An industrial robot stands on a workshop floor whose anchors are further apart than its foot. This part joins the two. Datum: centre of the face under the robot.

- Floor: four M16 anchors on a 394 mm square.
- Robot foot: 306 mm square, flat, held by four M12 studs on a 256 mm square. The studs reach 17 mm below the datum face. On the −x side the foot runs out to 185 mm from the middle, 152 mm wide, and carries a connection box that overhangs the plate; nothing can be reached from above there.
- Two Ø10 dowels locate the foot at (142, 96) and (−142, −96) mm. They must stand 9 mm proud; they are 24 mm long.
- Load: 1500 N m of tilting in any direction; up to 2800 N m about the vertical when the robot hits its end stop.
- The floor is uneven, and the part must be levelled with the robot on it.
- Room on the floor: 500 × 500 mm.
- Coolant and dust. 400 a year.

The studs need 17 mm of thread and the dowels a 15 mm blind hole, so a flat plate of 20 mm serves both. S235 is laser-cut to 450 mm square, with Ø18 anchor holes that leave 19 mm to the edge.

Tilted along a diagonal, one anchor takes 1500 / 0.557 = 2.7 kN. It stands 98 mm beyond the stud, which makes 264 N m on a section 262 mm wide: 15 MPa. The thickness is therefore set by the threads, not by strength.

The four M12 stud threads go right through. The dowel holes stop 5 mm above the underside, so the dowels cannot drop to the floor. Two more M12 threads, on the y axis at 192 mm on either side of the middle, where neither the foot nor the connection box covers them, take jacking screws that lift the plate off the floor, so that shims can be slid under it for levelling. Both faces have a 0.5 mm chamfer round the outline and the anchor holes, and the plate is painted.

The part in FreeCAD (millimetres):

```python
"""Floor plate. The origin is the centre of its underside; the brief's datum face is at z = 20."""

import FreeCAD as App
import Part
from FreeCAD import Vector


def drill(places, d, depth):
    """Cylinders that go down from their places."""
    return [Part.makeCylinder(d / 2, depth, place, Vector(0, 0, -1)) for place in places]


PLATE_SIDE, PLATE_T, PLATE_CORNER, PLATE_EDGE = 450, 20, 12, 0.5
ANCHOR_PITCH, ANCHOR_D = 394, 18
JACK_Y = 192
STUD_PITCH = 256
STUDS = [Vector(x * STUD_PITCH / 2, y * STUD_PITCH / 2, PLATE_T) for x in (1, -1) for y in (1, -1)]
BASE_DOWELS = [Vector(side * 142, side * 96, PLATE_T) for side in (1, -1)]
PLATE_CUTS = (
    drill(STUDS, 12, PLATE_T)  # Stud threads
    + drill(BASE_DOWELS, 10, 15)  # Dowel holes
    + drill([Vector(0, side * JACK_Y, PLATE_T) for side in (1, -1)], 12, PLATE_T))  # Jacking threads


def floor_plate_blank():
    blank = Part.makeBox(PLATE_SIDE, PLATE_SIDE, PLATE_T, Vector(-PLATE_SIDE / 2, -PLATE_SIDE / 2, 0))
    corners = [e for e in blank.Edges if abs(e.CenterOfMass.z - PLATE_T / 2) < 0.01]
    blank = blank.makeFillet(PLATE_CORNER, corners)
    anchors = [Vector(x * ANCHOR_PITCH / 2, y * ANCHOR_PITCH / 2, PLATE_T) for x in (1, -1) for y in (1, -1)]
    return blank.cut(drill(anchors, ANCHOR_D, PLATE_T))


plate = floor_plate_blank()
# All edges of the top and the underside, with the rims of the anchor holes
rims = [e for e in plate.Edges if abs(e.CenterOfMass.z) < 0.01 or abs(e.CenterOfMass.z - PLATE_T) < 0.01]
plate = plate.makeChamfer(PLATE_EDGE, rims)
plate = plate.cut(PLATE_CUTS)

result = plate
Part.show(result)
```
